Inside a drone's body, at x = −758 (x aft), a frame holds the skin in shape and joins the nose panel to the panels behind it, whose seam is at x = −830. The skin is 3.5 mm thick, and its outer face passes through these corners and their mirror images (y, z): (690, 1012), (716, 1272), (657, 1384), (499, 1618), (390, 1761), (233, 1951), of which the last four move to (692, 1319), (484, 1625), (342, 1813) and (246, 1928) at x = −800. A steel beam with its front face at x = −757 offers M4 threads at y = ±250 and ±560, z = 1036, the belly's inner face lies at z = 1013, steel pads on it reach up to z = 1021 at y = ±636 to ±680, and rails, struts and cables pass through within y = ±450, from z = 1060 to 1560; the panels carry air loads at 35 m/s, and 24 frames are needed a year.

The frame only keeps light panels in place, so 1 mm of 5052 sheet will do. This alloy folds without cracking, and laser cutting needs no tool for 24 a year.

I cut one large window with 25 mm corners. It leaves a ring about 55 mm wide at the sides and clears the rails and cables.

Ten tabs, 40 mm wide, bend forward, each at the angle of the skin above it, so that the panels lie flat on them. Six tabs are long enough to cross the seam at x = −830. Each has one screw position on either side of it, so the same tab lines up both panels. The other four have a single screw. The tabs have 5.4 mm holes for pressed-in M4 nuts, because nobody can reach behind the closed skin.

The lower edge stops at z = 1024, 11 mm above the belly and 3 mm above the pads on it. Four 5 mm holes take the screws into the beam.

The model, in build123d:

```python
"""Front former, drawn lying down: x and y here are the body's y and z, and z points aft from the body's x = -758."""

import math
from collections import namedtuple
from build123d import *

X, Y, Z = Vector(1, 0, 0), Vector(0, 1, 0), Vector(0, 0, 1)
SIDES = (-1, 1)  # port, starboard
EDGE_BREAK = 0.2  # on the cut edges of outside sheet and thin tube, which hands meet; brushed on before paint
CLEAR = {3: 3.4, 4: 4.5, 5: 5.5, 6: 6.6, 8: 9, 10: 11, 12: 13.5, 16: 17.5, 20: 22}
SHEET_PILOT = 3.3
SHEET_CLEAR = 5
CLINCH = {3: (4.2, 6.3, 1.5), 4: (5.4, 7.9, 2)}  # self-clinching nuts: hole, body, height


def sin(degrees):
    return math.sin(math.radians(degrees))


def cos(degrees):
    return math.cos(math.radians(degrees))


def tan(degrees):
    return math.tan(math.radians(degrees))


def angle_of(run, rise):
    return math.degrees(math.atan2(rise, run))


def polar(r, angle):
    return r * cos(angle), r * sin(angle)


def radial(angle):
    return Vector(*polar(1, angle))


def ring_of(r, count, start=0):
    return [polar(r, start + 360 * k / count) for k in range(count)]


def corners(x, y):
    return [(-x, -y), (x, -y), (x, y), (-x, y)]


def oblong(x0, x1, y0, y1, r=0):
    return [(x0, y0, r), (x1, y0, r), (x1, y1, r), (x0, y1, r)]


def outline(points, plane=Plane.XY):
    """A face through corners (x, y), or (x, y, radius) where they are rounded."""
    if isinstance(points, Face):
        return plane * points
    face = Face(Wire.make_polygon([p[:2] for p in points]))
    for p in points:
        if len(p) > 2 and p[2]:
            face = face.fillet_2d(p[2], [min(face.vertices(), key=lambda v: math.dist((v.X, v.Y), p[:2]))])
    return plane * face


Sheet = namedtuple("Sheet", "t r outline windows holes flaps", defaults=(0, (), (), (), ()))
Flap = namedtuple("Flap", "a b angle outline holes windows", defaults=((), ()))


def flap_plane(sheet, flap):
    """The underside of the flap beyond its bend: x along the edge, -y outward."""
    along = (Vector(flap.b) - Vector(flap.a)).normalized()
    pivot = Axis((*flap.a, sheet.t + sheet.r if flap.angle > 0 else -sheet.r), -along)
    origin = Vertex(*flap.a, 0).rotate(pivot, flap.angle).center()
    return Plane(origin, x_dir=along, z_dir=Z * cos(flap.angle) - along.cross(Z) * sin(flap.angle))


def pierced(points, windows, bores, plane):
    face = outline(points) if isinstance(points, list) else Face(Wire.make_circle(points / 2))
    gaps = [outline(w) for w in windows] + [Pos(x, y) * Face(Wire.make_circle(d / 2)) for x, y, d in bores]
    return plane * (face.cut(*gaps) if gaps else face).faces()[0]


def cut_edges(part, t):
    """Both borders of a sheet's cut faces, but for screw holes and for the oval that a tube is welded into."""
    across = lambda edge: edge.geom_type == GeomType.LINE and abs(edge.length - t) < 0.001
    cuts = [face for face in part.faces() if any(map(across, face.edges())) and face.area < 0.55 * t * face.outer_wire().length]
    return [edge for face in cuts for edge in face.edges() if not across(edge) and edge.geom_type != GeomType.ELLIPSE and not (edge.is_closed and edge.length < 40)]


BELLY_Z, CHINE_Z, SHOULDER_Z, DECK_Z, ROOF_Z = 1012, 1272, 1596, 1888, 2008
BELLY_Y, CHINE_Y, SHOULDER_Y, ROOF_Y = 690, 716, 546, 214
NOSE_SEAM = -830
TAIL_SEAM = 1122
SIDE_SEAM_Z = 1720
STERN_X = 1420
SKIN = 3.5
SEAM_GAP = 0.5
DECK_Y = SHOULDER_Y + (ROOF_Y - SHOULDER_Y) * (DECK_Z - SHOULDER_Z) / (ROOF_Z - SHOULDER_Z)
NOSE_TIP, BROW = (-1772, 72, 1280), (-866, 266, 1893)
on_windscreen = lambda x, y: (x, y, NOSE_TIP[2] + (BROW[2] - NOSE_TIP[2]) * (x - NOSE_TIP[0]) / (BROW[0] - NOSE_TIP[0]))
CORNERS = [NOSE_TIP, on_windscreen(-1503, 247), on_windscreen(-1172, 354), BROW, (-651, 200, ROOF_Z), (-254, ROOF_Y, ROOF_Z),
           (-622, SHOULDER_Y, SHOULDER_Z), (NOSE_SEAM, CHINE_Y, CHINE_Z), (NOSE_SEAM, BELLY_Y, BELLY_Z)]
TAIL_RIM = [(TAIL_SEAM, SHOULDER_Y, SHOULDER_Z), (TAIL_SEAM, CHINE_Y, CHINE_Z), (TAIL_SEAM, BELLY_Y, BELLY_Z)]
TAIL_CORNERS = [(TAIL_SEAM, DECK_Y, DECK_Z), (1306, 284, DECK_Z - 5), (STERN_X, 452, SHOULDER_Z), (STERN_X, 566, BELLY_Z)]


def facets(corners):
    """The outward planes of the convex body over these corners and their mirror images."""
    hull = ConvexPolyhedron([(x, side * y, z) for x, y, z in corners for side in SIDES], mode=Mode.PRIVATE)
    return [Plane(face.center(), z_dir=face.normal_at()) for face in hull.faces()]


FORE_FACETS = [p for p in facets(CORNERS + TAIL_RIM + [(TAIL_SEAM, ROOF_Y, ROOF_Z)]) if p.z_dir.X < 0.5 and p.z_dir.Z > -0.99]
NOSE_FACETS = [p for p in FORE_FACETS if p.z_dir.X < -0.05]
FLANK_FACETS = [p for p in FORE_FACETS if abs(p.z_dir.X) < 1e-4 and abs(p.z_dir.Y) > 0.5]
TAIL_FACETS = [p for p in facets(TAIL_RIM + TAIL_CORNERS) if p.z_dir.X > 0.02]
DECK_FACET = Plane.XY.offset(DECK_Z)
Fixing = namedtuple("Fixing", "at way sheet t")
FIXINGS = []  # each skin screw, on the skin's outer face, and the sheet that has its nut


def tabbed(name, plane, t, skins, limits, tabs, margin, windows=(), bores=(), aft=()):
    r = t

    def bend_line(facet, way):
        n = Vector(facet.z_dir.dot(plane.x_dir), facet.z_dir.dot(plane.y_dir), facet.z_dir.dot(plane.z_dir))
        flat, reach = math.hypot(n.X, n.Y), facet.z_dir.dot(facet.origin - plane.origin) - SKIN
        return Vector(n.X, n.Y) / flat, (reach - r - t - n.Z * (t + r if way > 0 else -r)) / flat, way * angle_of(-way * n.Z, flat)

    rim = [(Vector(p), None) for p in corners(3000, 3000)]
    lines = [(bend_line(f, 1)[0], min(bend_line(f, way)[1] for way in SIDES) - margin, f) for f in skins if abs(f.z_dir.dot(plane.z_dir)) < 0.99]
    for out, reach, facet in lines + [(Vector(out), reach, None) for out, reach in limits]:
        kept = []
        for (a, owner), (b, _) in zip(rim, rim[1:] + rim[:1]):
            over_a, over_b = out.dot(a) - reach, out.dot(b) - reach
            if over_a <= 0:
                kept.append((a, owner))
            if (over_a <= 0) != (over_b <= 0):
                kept.append((a + (b - a) * (over_a / (over_a - over_b)), facet if over_a <= 0 else owner))
        rim = kept
    edges = [(a, b, owner) for (a, owner), (b, _) in zip(rim, rim[1:] + rim[:1]) if (b - a).length > 0.01]
    nearest = lambda at: min((e for e in edges if e[2]), key=lambda e: Edge.make_line(e[0], e[1]).distance_to(Vector(at)))
    owners, points, flaps = [nearest(tab[0]) for tab in tabs], [], []
    for edge in edges:
        a, b, _ = edge
        along = (b - a).normalized()
        points.append((a.X, a.Y))
        for at, way, width, screws in sorted((tab for tab, owner in zip(tabs, owners) if owner is edge), key=lambda tab: along.dot(Vector(tab[0]))):
            if aft and way > 0:  # these tabs follow the tail cap, which draws in from the same rim
                facet = max(aft, key=lambda f: f.z_dir.dot(edge[2].z_dir) - abs(f.z_dir.cross(edge[2].z_dir).X) * 100)
            else:
                facet = edge[2]
            out, reach, angle = bend_line(facet, way)
            foot = [a + along * (along.dot(Vector(at) - a) + side * width / 2) for side in SIDES]
            head = [p + out * (reach - out.dot(p)) for p in foot]
            points += [(p.X, p.Y) for p in (foot[0], *head, foot[1])]
            leg = max(u for _, u in screws) + 11
            flaps.append(Flap(points[-3], points[-2], angle, [(0, 0), (width, 0), (width, leg, 4), (0, leg, 4)], [(width / 2 + s, u, CLINCH[4][0]) for s, u in screws]))
            for s, u in screws:
                on_tab = plane.from_local_coords(flap_plane(Sheet(t, r), flaps[-1]).from_local_coords((width / 2 + s, -u)))
                FIXINGS.append(Fixing(on_tab + facet.z_dir * facet.z_dir.dot(facet.origin - on_tab), facet.z_dir, name, t))
    return Sheet(t, r, points, windows, bores, flaps)


def paired(tabs):
    return [((side * y, z), way, 40, [(0, u) for u in screws]) for (y, z), way, *screws in tabs for side in SIDES]


def hoop_window(half, r=25):
    return [(side * y, z, r) for side, row in ((1, half), (-1, reversed(half))) for y, z in row]


NOSE_FORMER_X, FRONT_FORMER_X, FIREWALL_X, REAR_FORMER_X, FORMER_T, FIREWALL_T = -1255, -758, 479, 1121, 1, 1
KEEL_Y, ENGINE_Z, RAIL_Z = 330, 1565, 1315
FRONT_FORMER_SCREWS, FIREWALL_SCREWS, REAR_FORMER_SCREWS = ([(side * y, z) for y in ys for side in SIDES] for ys, z in (((250, 560), 1036), ((80, 270), 1350), ((200, 540), RAIL_Z)))
HOSE_GROMMET, LOOM_GROMMET = (-440, 1120, 16), (440, 1120, 32)
PLATE_ZS = (1043, RAIL_Z - 15)
SHAFT_HOLE_D = 108
PLATE_SCREWS = [(side * 26, z) for side in SIDES for z in (PLATE_ZS[0] + 20, sum(PLATE_ZS) / 2, PLATE_ZS[1] - 20)]
cleared = lambda points, d=SHEET_CLEAR: [(*p, d) for p in points]
NOSE_FORMER = tabbed("Nose former", Plane.YZ.offset(NOSE_FORMER_X), FORMER_T, NOSE_FACETS, [], paired([((130, 1620), -1, 16, 62), ((425, 1340), -1, 16, 60), ((230, 1140), -1, 16, 56)]), 9,
                     [hoop_window([(355, 1188), (355, 1370), (285, 1565)])])
FRONT_FORMER = tabbed("Front former", Plane.YZ.offset(FRONT_FORMER_X), FORMER_T, FORE_FACETS, [(-Y, -1024)],
                      paired([((130, 1950), -1, 40, 100), ((290, 1870), -1, 30), ((545, 1525), -1, 40, 95), ((615, 1420), -1, 40, 95), ((700, 1150), -1, 30)]), 9,
                      [hoop_window([(625, 1057), (645, 1262), (430, 1610), (215, 1885)])], cleared(FRONT_FORMER_SCREWS))
BELLY_T = 1
FLOOR_Z = BELLY_Z + BELLY_T
FIREWALL = tabbed("Firewall", Plane.YZ.offset(FIREWALL_X), FIREWALL_T, FORE_FACETS, [(-Y, -FLOOR_Z)], paired([((130, 2008), 1, 18), ((330, 1860), 1, 18), ((630, 1430), 1, 18, 62), ((700, 1075), 1, 18, 62)]), 9,
                  bores=[(0, ENGINE_Z, SHAFT_HOLE_D), HOSE_GROMMET, LOOM_GROMMET] + cleared(FIREWALL_SCREWS) + [(side * KEEL_Y + y, z, SHEET_PILOT) for side in SIDES for y, z in PLATE_SCREWS])
REAR_FORMER = tabbed("Rear former", Plane.YZ.offset(REAR_FORMER_X), FORMER_T, FLANK_FACETS + [DECK_FACET], [(-Y, -1024)],
                     paired([((272, 1888), -1, 20), ((90, 1888), 1, 20), ((380, 1800), -1, 20), ((450, 1715), 1, 20), ((510, 1640), -1, 20),
                             ((590, 1510), 1, 20), ((660, 1380), -1, 20), ((700, 1150), -1, 20)]), 9,
                     [hoop_window([(625, 1050), (640, 1298)], 15), hoop_window([(605, 1335), (480, 1575), (275, 1828)])], cleared(REAR_FORMER_SCREWS), TAIL_FACETS)
SHOULDER_FACET = next(p for p in FLANK_FACETS if p.z_dir.Y < 0 and p.z_dir.Z > 0.6)
SLOPE = angle_of(SHOULDER_FACET.z_dir.Z, -SHOULDER_FACET.z_dir.Y)
SEAM_Y, STRIP_T, STRIP_SCREWS = SHOULDER_Y - (SIDE_SEAM_Z - SHOULDER_Z) / tan(SLOPE), 1.2, [(x, side * 12) for x in (-400, -90, 320, 640, 780, 1020) for side in SIDES]
STRIP_PLANES = [Plane((0, side * SEAM_Y, SIDE_SEAM_Z), x_dir=X, z_dir=(0, side * sin(SLOPE), cos(SLOPE))) for side in SIDES]
FIXINGS += [Fixing(plane.from_local_coords(p), plane.z_dir, "Seam strip", STRIP_T) for plane in STRIP_PLANES for p in STRIP_SCREWS]
GEAR_X, GEAR_HALF = 145, 882
ARCH_XS = (GEAR_X - GEAR_HALF, GEAR_X + GEAR_HALF)
KEEL_SCREWS = (-620, -280, 60, 190, 245, 560, 880)
ARCH_BEAM_SCREWS = (-520, -170, 170, 520)
CLAMP_Y = 663
CLAMP_SCREWS = (-48, 48)
LUG_X = 125
LUG_Y = 664
Unit = namedtuple("Unit", "bought l w h grams form host spots ports", defaults=(1,))
UNITS = {
    "Battery": Unit("aircraft battery 24 V 20 Ah, sealed lead-acid, with terminal fuse 400 A", 200, 250, 180, 18000, "box", "tray", [(-1352, 0)], 2),
    "Flight computer": Unit("flight and mission computer with three inertial units, magnetometer array, dual-antenna satellite receiver and actuator controller, 28 V 30 W", 130, 110, 60, 1100, "finned", "tray", [(-1090, 0)], 7),
    "Power unit": Unit("power unit 28 V 150 A with main contactor, fuses, generator and ground power switching, four 12 V converters and monitors", 140, 120, 70, 1900, "finned", "tray", [(-938, 0)], 10),
    "Data link radio": Unit("data link radio 12 V 15 W", 100, 60, 35, 300, "finned", "tray", [(-1090, -230), (-1090, 230)], 2),
    "Health unit": Unit("health unit with speed, pressure, temperature and level inputs and ten relays, 28 V", 110, 90, 40, 550, "box", "tray", [(-938, -225)], 17),
    "Air data unit": Unit("air data unit with static and dynamic pressure sensors and pitot heater output, 28 V", 70, 50, 30, 120, "box", "tray", [(-938, 230)], 2),
    "Satellite antenna": Unit("satellite navigation antenna, active", 64, 64, 24, 110, "dome", "tray", [(-815, -230), (-815, 230)]),
    "Fuel pump": Unit("fuel pump 28 V 60 W with filter and check valve, self-priming, 200 l/h", 110, 50, 54, 650, "barrel", "floor", [(300, -50), (300, 50)], 3),
    "Fuel valve": Unit("fuel shut-off valve 28 V 12 W, normally closed, two inlets", 70, 50, 60, 350, "can", "floor", [(420, 0)], 4),
    "Oil pump": Unit("gear oil pump 28 V 120 W with relief valve, 8 l/min at 3 bar", 130, 70, 74, 1500, "barrel", "floor", [(-290, -490)], 3),
    "Scavenge pump": Unit("oil scavenge pump 28 V 120 W, three sections of 8 l/min", 190, 70, 74, 2000, "barrel", "floor", [(-290, -600)], 5),
    "Oil filter": Unit("oil filter with head, 10 micron", 76, 76, 130, 600, "can", "floor", [(-340, 560)], 2),
    "Oil cooler": Unit("oil cooler with fan 28 V 80 W", 200, 200, 90, 2400, "fan", "floor", [(-580, 535)], 3),
    "Oil manifold": Unit("oil manifold with four outlets, pressure sensor and temperature sensor", 110, 40, 36, 350, "box", "floor", [(-232, 560)], 6),
    "Oil tank": Unit("oil tank 3.5 l, vented, with sight glass and dip tube, filled", 200, 160, 120, 3200, "box", "floor", [(-520, -550)], 2),
    "Radio altimeter": Unit("radio altimeter with two antennas, 28 V", 120, 70, 24, 350, "box", "under", [(-450, 0)]),
    "Link antenna": Unit("blade antenna, omnidirectional", 70, 26, 100, 90, "blade", "under", [(-280, -150), (-280, 150)]),
    "Pitot tube": Unit("pitot-static tube on a mast, heated 28 V 40 W", 70, 26, 60, 160, "probe", "under", [(-560, 0)]),
    "Stop button": Unit("emergency stop station, latching mushroom button, two NC contacts, IP65", 68, 68, 46, 180, "button", "under", [(330, -430)]),
    "Service panel": Unit("ground power socket 28 V and dry-break refuelling coupling", 110, 60, 34, 450, "sockets", "under", [(330, -200)], 2),
}
LEAD_HOLE_D = 16


def unit_screws(unit):
    return [(side * (unit.l / 2 - 8), 0) for side in SIDES] if unit.grams < 1000 else corners(unit.l / 2 - 8, unit.w / 2 - 8)


def unit_ports(unit):
    """The mouths of its sockets; under the belly, where its leads come out of its base."""
    if unit.host == "under":
        return [((2 * k + 1 - unit.ports) * 27, 0, 0) for k in range(unit.ports)]
    if unit.form in ("dome", "fan"):
        return [(x, y, unit.h + 8) for x, y in corners(0.39 * unit.l, 0.39 * unit.w)[:unit.ports]]
    rows = math.ceil(unit.ports / 7)
    columns, pitch = math.ceil(unit.ports / rows), 40 if unit.form == "barrel" or unit.l > 150 else 14
    return [((k % columns - (columns - 1) / 2) * pitch, (k // columns - (rows - 1) / 2) * 30, unit.h + 8) for k in range(unit.ports)]


def unit_holes(host):
    screws = [(x + u, y + v, CLEAR[5]) for unit in UNITS.values() if unit.host in host for x, y in unit.spots for u, v in unit_screws(unit)]
    leads = [(x + u, y, LEAD_HOLE_D) for unit in UNITS.values() if unit.host in host and unit.host == "under" for x, y in unit.spots for u, _, _ in unit_ports(unit)]
    return screws + leads + [(*unit.spots[0], 170) for unit in UNITS.values() if unit.host in host and unit.form == "fan"]


BELLY_SEAM = 216
BELLY_PLANE = Plane.XY.offset(BELLY_Z)
VENT_AT, HOOK_LEAD_AT, DRAIN_AT, DRAIN_HOLE_D = (-670, -560), (-110, 0), (64, 235), 40
INTAKE_X, INTAKE_Y, INTAKE_D, INTAKE_SCREWS = 692, -445, 150, ring_of(86, 4, 45)  # the engine breathes through the belly, by a duct of its own
BELLY_SCREWS, BELLY_BOLTS = [(x, side * KEEL_Y) for x in KEEL_SCREWS for side in SIDES], [(x, y) for x in ARCH_XS for y in ARCH_BEAM_SCREWS]
LUG_SPOTS = [(x + way * LUG_X, side * LUG_Y) for x, way in zip(ARCH_XS, (1, -1)) for side in SIDES]
BELLY_HOLES = cleared(BELLY_SCREWS + BELLY_BOLTS) + cleared(LUG_SPOTS + [(x + u, side * CLAMP_Y) for x in ARCH_XS for u in CLAMP_SCREWS for side in SIDES], CLEAR[10]) + unit_holes(("floor", "under"))
BELLY_HOLES += cleared([VENT_AT, HOOK_LEAD_AT], LEAD_HOLE_D) + [(*DRAIN_AT, DRAIN_HOLE_D), (INTAKE_X, INTAKE_Y, INTAKE_D)] + [(INTAKE_X + x, INTAKE_Y + y, CLEAR[5]) for x, y in INTAKE_SCREWS]
FORE_BELLY = tabbed("Fore belly", BELLY_PLANE, BELLY_T, [p for p in FORE_FACETS if p.z_dir.Z < -0.09], [(X, BELLY_SEAM - SEAM_GAP)],
                    [((-190, side * BELLY_Y), 1, 760, [(s, 14) for s in (-340, 0, 340)]) for side in SIDES] + [((NOSE_SEAM, 0), 1, 1000, [(s, 34) for s in (-440, -150, 150, 440)])], 1.5,
                    [oblong(-80, 80, -52, 52, 15)], [p for p in BELLY_HOLES if p[0] < BELLY_SEAM])
AFT_BELLY = tabbed("Aft belly", BELLY_PLANE, BELLY_T, [p for p in FLANK_FACETS + TAIL_FACETS if p.z_dir.Z < 0.01], [(-X, -BELLY_SEAM)] + [(radial(side * 35), 1470) for side in SIDES],
                   [((x, side * y), 1, width, [(s, 14) for s in screws]) for x, y, width, screws in ((345, BELLY_Y, 230, (-70, 70)), (680, BELLY_Y, 330, (-120, 120)), (1270, 628, 230, (-80, 80))) for side in SIDES]
                   + [((STERN_X, 0), 1, 1040, [(s, 14) for s in (-460, -150, 150, 460)])], 1.5,
                   [oblong(x, x + 34, y, y + 230, 12) for x in range(560, 960, 58) for y in (-260, 30)], [p for p in BELLY_HOLES if p[0] > BELLY_SEAM])  # the slots air and drain the engine bay
sheet = FRONT_FORMER
broken = False
broken_flaps = False

flip = lambda points: [(p[0], -p[1], *p[2:]) for p in points]
flaps = []
for flap in sheet.flaps:
    a, b, plane = Vector(flap.a), Vector(flap.b), flap_plane(sheet, flap)
    pivot = Axis(a + Z * (sheet.t + sheet.r if flap.angle > 0 else -sheet.r), (a - b) * flap.angle)
    leaf = Solid.extrude(pierced(flip(flap.outline), [flip(w) for w in flap.windows], flip(flap.holes), plane), plane.z_dir * sheet.t)
    if broken_flaps:
        leaf = leaf.chamfer(EDGE_BREAK, None, [edge for edge in cut_edges(leaf, sheet.t) if abs(plane.to_local_coords(edge.center()).Y) > sheet.t])
    flaps += [Solid.revolve(Face(Wire.make_polygon([a, b, b + Z * sheet.t, a + Z * sheet.t])), abs(flap.angle), pivot), leaf]
with BuildPart() as piece:
    extrude(pierced(sheet.outline, sheet.windows, sheet.holes, Plane.XY), sheet.t, dir=Z)
    if flaps:
        add(flaps)
    if broken:
        chamfer(cut_edges(piece.part, sheet.t), EDGE_BREAK)

result = piece.part
```
